A servo motor's resolver sits in an open neck at the back of its housing. This part shuts the neck and comes off for service. Datum: shaft axis at the neck's end face; depths run rearward. X runs right and Y up as seen from the shaft's front end, looking rearward.
- Neck: twelve-sided, corners at (77, 36), (52, 52), (36, 77) mm, repeated every 90°; rim about 5 mm wide.
- Four M4 holes at (71, −33), repeated every 90°, threaded 11 mm deep. Round each hole's boss the neck's face is relieved, 16 mm across and 7.5 mm deep, so nothing can seal there.
- A turning screw head, 10.5 mm across, stands 7.3 mm out on the axis. Leads loop out as far at a radius of 32 mm.
- Splash and dust must stay out (IP64), and the seal must not drop out when the part is lifted off.
- No load beyond handling knocks.
- 6,000 a year.

This is a thin shell with a sealing rim, needed 6,000 times a year, which suits pressure die casting in A380. The floor is 3 mm thick and the whole part 11.5 mm deep. That leaves 8.5 mm inside, 1.2 mm clear of the turning screw head.

The rim is faced, and a groove 2.7 wide and 1.5 deep is milled for a 2 mm cord, which is squeezed by a quarter. The groove swings inside each screw, so the screw holes need no seals of their own. Pairs of nubs 1.8 mm apart pinch the cord and keep it in the lifted cover.

Each screw bears on 7 mm of metal, and its head lies in a recess 4.5 mm deep. Beside each boss a 5 mm deep pocket cores out the thick corner, which would otherwise cool last and draw pores.

The model, in CadQuery:

```python
"""Cover. Z runs forward along the shaft from the motor's mounting face: the neck's end face is at z = -223.5, and depths run toward -Z."""

from math import copysign, cos, hypot, radians, sin
import cadquery as cq

Z_COVER_SEAM = -223.5
Z_COVER_BACK = -235
BACK_EDGE_R = 2.5
COVER_STOCK = 0.6
DRAFT_IN = 1.5
DRAFT_SHORT = 3
CAST_R = 2
CAST_CORNER_R = 4
NECK_CORNER, NECK_KINK, NECK_R, NECK_KINK_R = (77, 36), 52, 6, 4
COVER_SCREW_AT = (71, -33)
COVER_BOSS_D = 10
RELIEF_D = 16
COVER_WALL = 3
COVER_SEAT_T = 7
COVER_HOLE_D = 4.5
COVER_RECESS_D = 7.6
COVER_RIM, COVER_MOAT_D, COVER_MOAT_WALL, COVER_MOAT_DEPTH = 5.6, 15, 2, 5
SEAL_INSET = 3
SEAL_GROOVE_W = 2.7
SEAL_GROOVE_DEPTH = 1.5
NUB_R, NUB_GAP = 2, 1.8  # pairs of nubs pinch the cord, so that it stays in the lifted cover


def polar(r, angle):
    return r * cos(radians(angle)), r * sin(radians(angle))


def turned(point, angle):
    x, y = point
    c, s = polar(1, angle)
    return x * c - y * s, x * s + y * c


def four(*points):
    """These points, repeated every 90 degrees about the axis."""
    return [turned(p, 90 * k) for k in range(4) for p in points]


COVER_SCREWS = four(COVER_SCREW_AT)


def rounded(corners):
    """A face through corners (x, y, radius)."""
    face = cq.Face.makeFromWires(cq.Wire.makePolygon([cq.Vector(x, y, 0) for x, y, r in corners], close=True))
    for x, y, r in corners:
        corner = min(face.Vertices(), key=lambda v: hypot(v.X - x, v.Y - y))
        face = face.fillet2D(r, [corner])
    return face


def fourfold(*corners):
    return [(*turned(c[:2], 90 * k), c[2]) for k in range(4) for c in corners]


def offset(face, amount):
    return cq.Face.makeFromWires(face.outerWire().offset2D(amount)[0])


def screw_disc(r):
    """A round face about the first cover screw."""
    return cq.Face.makeFromWires(cq.Wire.makeCircle(r, cq.Vector(*COVER_SCREW_AT, 0), cq.Vector(0, 0, 1)))


def drafted(face, z_wide, z_narrow, angle):
    """The face at z_wide, drawn to z_narrow with its sides leaning in."""
    base = face.moved(cq.Location(cq.Vector(0, 0, z_wide)))
    return cq.Workplane(obj=cq.Solid.extrudeLinear(base, cq.Vector(0, 0, z_narrow - z_wide), angle))


def neck_outline():
    x, y = NECK_CORNER
    return rounded(fourfold((x, y, NECK_R), (NECK_KINK, NECK_KINK, NECK_KINK_R), (y, x, NECK_R)))


def seal_line(inset=0):
    """The face within the cover seal's middle line, which passes inside the screws, or within a line beside it."""
    detour = RELIEF_D / 2 + 2
    disc = screw_disc(detour)
    discs = [disc.rotate(cq.Vector(0, 0, 0), cq.Vector(0, 0, 1), 90 * k) for k in range(4)]
    line = offset(neck_outline(), -SEAL_INSET).cut(*discs).Faces()[0]
    line = line.fillet2D(
        4,
        [v for v in line.Vertices() if any(abs(hypot(v.X - x, v.Y - y) - detour) < 0.01 for x, y in COVER_SCREWS)],
    )
    return offset(line, -inset) if inset else line


def seal_nubs(side):
    """The middles of the nubs on the groove's outer (1) or inner (-1) flank, near both ends of each straight longer than 12."""
    middles = []
    for straight in seal_line().Edges():
        if straight.geomType() != "LINE" or straight.Length() <= 12:
            continue
        across = straight.tangentAt(0).cross(cq.Vector(0, 0, 1))
        outward = across * copysign(1, across.dot(straight.positionAt(0)))
        for t in (0.2, 0.8):
            middle = straight.positionAt(t) + outward * (side * (NUB_GAP / 2 + NUB_R))
            middles.append((middle.x, middle.y))
    return middles


def neck_room_outline(wall):
    """The inside of the neck or the cover at their seam."""
    return offset(offset(seal_line(), SEAL_INSET - wall - CAST_CORNER_R), CAST_CORNER_R)


def cover_casting():
    """The cover as it leaves the die, which parts at its rim."""
    rim, floor = Z_COVER_SEAM + COVER_STOCK, Z_COVER_BACK + COVER_WALL
    room = drafted(neck_room_outline(COVER_RIM), rim, floor, DRAFT_SHORT).faces("<Z").edges().fillet(CAST_R)

    # cores out the corner between the seal and a screw's boss
    moat = offset(neck_outline(), -COVER_MOAT_WALL).intersect(screw_disc(COVER_MOAT_D / 2))
    moat = moat.cut(screw_disc(COVER_BOSS_D / 2 - 0.5)).Faces()[0]
    moat = moat.fillet2D(0.8, moat.Vertices())
    moat_core = drafted(moat, rim, Z_COVER_SEAM - COVER_MOAT_DEPTH, DRAFT_SHORT)

    recesses = (
        cq.Workplane("XY", origin=(0, 0, Z_COVER_BACK))
        .pushPoints(COVER_SCREWS)
        .circle((COVER_RECESS_D + 0.4) / 2)
        .extrude(Z_COVER_SEAM - COVER_SEAT_T - Z_COVER_BACK, taper=DRAFT_SHORT)
    )

    casting = drafted(neck_outline(), rim, Z_COVER_BACK, DRAFT_IN).faces("<Z").edges().fillet(BACK_EDGE_R)
    casting = casting.cut(room)
    for k in range(4):
        casting = casting.cut(moat_core.rotate((0, 0, 0), (0, 0, 1), 90 * k))
    return casting.cut(recesses)


seam = cq.Workplane("XY", origin=(0, 0, Z_COVER_SEAM))

stock = seam.rect(200, 200).extrude(2 * COVER_STOCK)

groove_floor = Z_COVER_SEAM - SEAL_GROOVE_DEPTH
nubs = seam.pushPoints(seal_nubs(1) + seal_nubs(-1)).circle(NUB_R).extrude(-SEAL_GROOVE_DEPTH)
groove = (
    drafted(seal_line(-SEAL_GROOVE_W / 2), Z_COVER_SEAM, groove_floor, 0)
    .cut(drafted(seal_line(SEAL_GROOVE_W / 2), Z_COVER_SEAM, groove_floor, 0))
    .cut(nubs)
)

holes = seam.pushPoints(COVER_SCREWS).circle(COVER_HOLE_D / 2).extrude(-(COVER_SEAT_T + 1))

result = cover_casting().cut(stock).cut(groove).cut(holes)
```
